- Two people lift a 54 kg folding drone by two bars, one on each side. This is one of them.
- Datum: the bar's middle.
- At each end it enters a moulded horn through a 25 mm round opening, 109 mm from the middle. An M4 bolt crosses horn and bar level at 121 mm.
- The horns' hollows end 136 mm from the middle.
- Load: 265 N in a steady lift. Allow for twice that in a snatch, all at the middle.
- Gripped with wet gloves, and exposed to crop chemicals and sun.
- Yearly need: 8,000.

The horns ask for a straight round bar of 25 mm, which is also a comfortable grip. I use 6061-T6 tube with a 1.5 mm wall, sawn, drilled and anodised.

Taken as resting on its bolts, 242 mm apart, the bar sees 530 × 242 / 4 = 32 N m in a snatch. Its section modulus is 614 mm³, so the stress is 52 MPa against a yield of about 275 MPa. The wall could be thinner for bending alone, but the bolts bear on it and the bar gets knocked in transport.

At 262 mm long, it reaches 10 mm past each bolt and stays 5 mm clear of the end of each hollow. The two cross holes are 4.5 mm, so the M4 bolts still go in when the two horns stand slightly out of line.

In a 25 mm opening the bar has no play, and a tube that runs 0.1 mm over size jams. I have therefore asked the horns' designer for openings of 25.3 mm, which leave such a tube 0.2 mm; the bar stays at 25 mm, a stock size.

CAD program (FreeCAD, mm):

```python
"""Handle bar."""

import FreeCAD as App
import Part
from FreeCAD import Vector

X = Vector(1, 0, 0)
Y = Vector(0, 1, 0)
BOTH = (1, -1)
CLEAR = {3: 3.4, 4: 4.5, 5: 5.5, 6: 6.6, 8: 9.0}  # ISO 273 medium
HANDLE_D = 25
HANDLE_END = 131
HANDLE_BOLT = 121


def across(centre, along, width, d):
    """A hole right through a tube or boss of that width."""
    length = width + 2  # 1 mm proud at each end
    return Part.makeCylinder(d / 2, length, centre - along * (length / 2), along)


d = HANDLE_D
wall = 1.5
span = (-HANDLE_END, HANDLE_END)
holes = [across(Vector(s * HANDLE_BOLT, 0, 0), Y, HANDLE_D, CLEAR[4]) for s in BOTH]

start = Vector(span[0], 0, 0)
length = span[1] - span[0]
outer = Part.makeCylinder(d / 2, length, start, X)
inner = Part.makeCylinder(d / 2 - wall, length, start, X)
tube = outer.cut(inner)

result = tube.cut(holes)
Part.show(result)
```
